The rear of a robot's wrist drive carries a brake, a circuit board and plugs. They need a closed cover that comes off for wiring.

Everything is measured from the drive housing's flat rear face, which is 86 mm across. A spigot of 66.85 mm stands 3 mm proud of it, and six M3 threads lie on a 79 mm circle. The brake and board are up to 65 mm in diameter. Plugs and bent leads rise to 54.5 mm.

The leads leave sideways, 42 mm from the face and midway between two of the threads, through a rubber grommet made for a 16 mm hole in a 3 mm wall. Its 12 mm bore is sealed with silicone once the leads are through. An O-ring of 67 × 1.5 mm lies round the spigot.

It must keep out rain and a hose. There is no load beyond knocks. Two go in each robot, so 120 a year.

A round drive with an O-ring asks for a turned cup, and 6061-T6 bar, anodised, stands weather and knocks.

The bore is 67 mm, which centres the cup on the spigot and clears the 65 mm board. It is 55 mm deep, just over the 54.5 mm that the leads need. With a 4 mm end the cup is 59 mm long. The wall is 3 mm, as the grommet requires, and its 16 mm hole sits 42 mm from the mouth.

At the mouth a step 71 mm wide and 1.2 mm deep takes the O-ring. Its 1.5 mm cord is squeezed by a fifth when the flange meets the housing, so the screws cannot crush it.

The flange is 86 mm across, flush with the housing, and 5 mm thick. On the 79 mm circle the M3 heads pass the cup's 73 mm outside by a quarter of a millimetre.

The model, in build123d:

```python
"""Joint cap. Open at z = 0; the step at its mouth squeezes an O-ring."""

import math
from build123d import *

CLEARANCE = {3: 3.4, 4: 4.5, 5: 5.5, 6: 6.6, 8: 9}
CAP_HEAD = {3: 5.5, 4: 7, 5: 8.5, 6: 10, 8: 13}
LEAD_IN = 0.5  # chamfer at bores, spigots and shaft ends
BEARINGS = {"6002": (15, 32, 9), "6005": (25, 47, 12), "6202": (15, 35, 11), "6805": (25, 37, 7), "6902": (15, 28, 7), "6903": (17, 30, 7)}
GROMMET_HOLE = 16
SPIGOT_D = 67
CAP_L, CAP_WALL, CAP_END, CAP_FLANGE, CAP_FLANGE_T, CAP_PCD, CAP_GROMMET = 59, 3, 4, 86, 5, 79, 42
X = Vector(1, 0, 0)
Z = Vector(0, 0, 1)


def seat(origin, normal=Z, x_dir=None):
    """A place on a face, with z pointing out of it."""
    return Plane(origin=Vector(origin), x_dir=x_dir, z_dir=Vector(normal)).location


def spots(points, z=0, normal=Z):
    return [seat((x, y, z), normal) for x, y in points]


def ring(count, diameter, z=0, start=0, normal=Z):
    return spots([polar_point(diameter / 2, start + 360 * k / count) for k in range(count)], z, normal)


def polar_point(radius, degrees):
    return radius * math.cos(math.radians(degrees)), radius * math.sin(math.radians(degrees))


def outline(points, radius=0, plane=Plane.XY):
    with BuildSketch(plane) as shape:
        Polygon(*points, align=None)
        if radius:
            fillet(shape.vertices(), radius)
    return shape.sketch


def half_section(outside, inside=(), start=0, edge=LEAD_IN):
    """Half the section of a turned piece from (diameter, length) steps along z. Its ends and the mouths of its bores are chamfered."""
    def stairs(steps):
        points, z = [], start
        for diameter, length in steps:
            points += [(diameter / 2, z), (diameter / 2, z + length)]
            z += length
        return points

    corners = stairs(outside)
    end = corners[-1][1]
    bore = stairs(inside) or [(0, start), (0, end)]
    corners += [(bore[-1][0], end), *bore[-2::-1]]
    points = []
    for before, (r, z), after in zip(corners[-1:] + corners, corners, corners[1:] + corners[:1]):
        a, b = Vector(before) - Vector(r, z), Vector(after) - Vector(r, z)
        if edge and r and z in (start, end) and min(a.length, b.length) >= 3 * edge:
            points += [tuple(Vector(r, z) + way.normalized() * edge)[:2] for way in (a, b)]
        else:
            points.append((r, z))
    return outline(points, plane=Plane.XZ)


def cut(places, *steps):
    """Sinks a round hole of (diameter, depth) points at each place."""
    with BuildPart() as tool:
        revolve(outline([(0, 0), *[(d / 2, -z) for d, z in steps], *[(0, -steps[-1][1])] * bool(steps[-1][0])], plane=Plane.XZ), Axis.Z)
    with Locations(*places):
        add(tool.part, mode=Mode.SUBTRACT)


def holes(places, diameter, depth):
    cut(places, (diameter, 0), (diameter, depth))


def clearance_holes(places, size, depth, sunk=0):
    head = [(CAP_HEAD[size] + 1.5, 0), (CAP_HEAD[size] + 1.5, sunk)] * bool(sunk)
    cut(places, *head, (CLEARANCE[size], sunk), (CLEARANCE[size], depth))


trunnion = False
drain = False

bore, _, wide = BEARINGS["6805"]
with BuildPart() as cap:
    outside = [(CAP_FLANGE, CAP_FLANGE_T), (SPIGOT_D + 2 * CAP_WALL, CAP_L - CAP_FLANGE_T)] + [(28, 2), (bore, wide - 0.5)] * trunnion
    revolve(half_section(outside), Axis.Z)
    cut([seat((0, 0, 0), -Z)], (SPIGOT_D + 4, 0), (SPIGOT_D + 4, 1.2), (SPIGOT_D, 1.2), (SPIGOT_D, CAP_L - CAP_END))
    clearance_holes(ring(6, CAP_PCD, CAP_FLANGE_T, 30), 3, CAP_FLANGE_T)
    holes([seat((SPIGOT_D / 2 + CAP_WALL, 0, CAP_GROMMET), X)], GROMMET_HOLE, 2 * CAP_WALL)
    if drain:  # only for a cap that hangs like a cup, sheltered from rain and hose
        holes(ring(2, SPIGOT_D - 10, CAP_L, 90), 4.5, CAP_END)

result = cap.part
```
